A chain guard needs its rear wall, on the side toward the machine.

- Datum: drum axis, x along the chain to the motor shaft at 224 mm, y square to it and up.
- The guard's sheet rim is welded to this wall. Outside it measures 324 × 96 with half-octagon ends and 4 mm corners; its middle is at x 118, y −5.
- A round bearing housing, 73 mm across, stands through the wall on the drum axis. When the drum is adjusted, the housing must carry the guard along. The drum moves level, 6 mm each way, which is at 42° to the chain.
- Two steel plates of the machine stand behind the wall, the drum's 2 mm and the motor's 6 mm away. They lie behind the whole chain; the guard overhangs them at its edge.
- Two tabs, 6 mm thick, are welded to the back of this wall and bolted to the motor plate. Their slots run level, so with the bolts slackened the guard can follow the drum.
- The motor shaft is set between x 222 and 228, and up to 4 mm above or below the x axis.
- The chain on its sprockets is 60 mm across, and its lower run sags by 4. The guard is lifted off over it.
- Wood dust; fingers must be kept from the chain. 100 a year.

This wall has to close the guard's edge yet let housing, shaft and chain through. That makes it a frame.

The outline repeats the rim's, 324 × 96 with half-octagon ends, so the rim stands flush with its edge for welding. DC01 sheet of 2 mm is enough for a cover and welds cleanly. A laser cuts outline and opening in one go, with no bends.

The opening is a slot 74 mm wide, with its end radii centred on the drum axis and the motor shaft. Round the 73 mm housing it leaves 0.5 mm, so the housing pushes the guard along: on the slot's round end when the drum moves away from the motor, on its upper edge when the drum moves back. No gap wide enough for a finger opens there. The width also lets the chain through: its lower run reaches 30 + 4 = 34 mm from the centre line, or some 36 with the motor shaft at its lowest, and the slot's edge is at 37. What the slot leaves open, the machine's plates close from behind; the 6 mm between motor plate and frame is too narrow for a finger.

Since the rim is set 5 mm low, the frame is 16 mm wide below the slot and 6 mm above it. It is painted after welding.

The part in build123d (millimetres):

```python
"""Guard back. A frame that closes the guard where it overhangs the plates; it sits round the bearing housing, which takes it along.

The origin is the middle of the outline, on the face toward the machine; the drum axis lies at x -118, y 5.
"""

import math
from build123d import *

HOUSING_D = 73
CHAIN_PITCH = 9.525
CHAIN_LINKS = 64
TEETH = 17
CHAIN_SLACK = 0.1
CHAIN_C = (CHAIN_LINKS - TEETH) / 2 * CHAIN_PITCH - CHAIN_SLACK
GUARD_W = 96
GUARD_CENTRES = 228
GUARD_T = 2
GUARD_AT = (118, -5)  # its middle, along and across the chain
GUARD_OPENING = HOUSING_D + 1  # in its back


def guard_outline(inset):
    """Two half octagons, joined by straight sides."""
    r = GUARD_W / 2 - inset
    facet, x = r * math.tan(math.pi / 8), GUARD_CENTRES / 2
    end = [(x + facet, -r), (x + r, -facet), (x + r, facet), (x + facet, r)]
    with BuildSketch() as outline:
        Polygon(*end, *[(-u, -v) for u, v in end], align=None)
        fillet(outline.vertices(), 2 * GUARD_T - inset)
    return outline.sketch


with BuildPart() as back:
    with BuildSketch():
        add(guard_outline(0))
        with Locations((CHAIN_C / 2 - GUARD_AT[0], -GUARD_AT[1])):
            SlotCenterToCenter(CHAIN_C, GUARD_OPENING, mode=Mode.SUBTRACT)
    extrude(amount=GUARD_T)

result = back.part
```
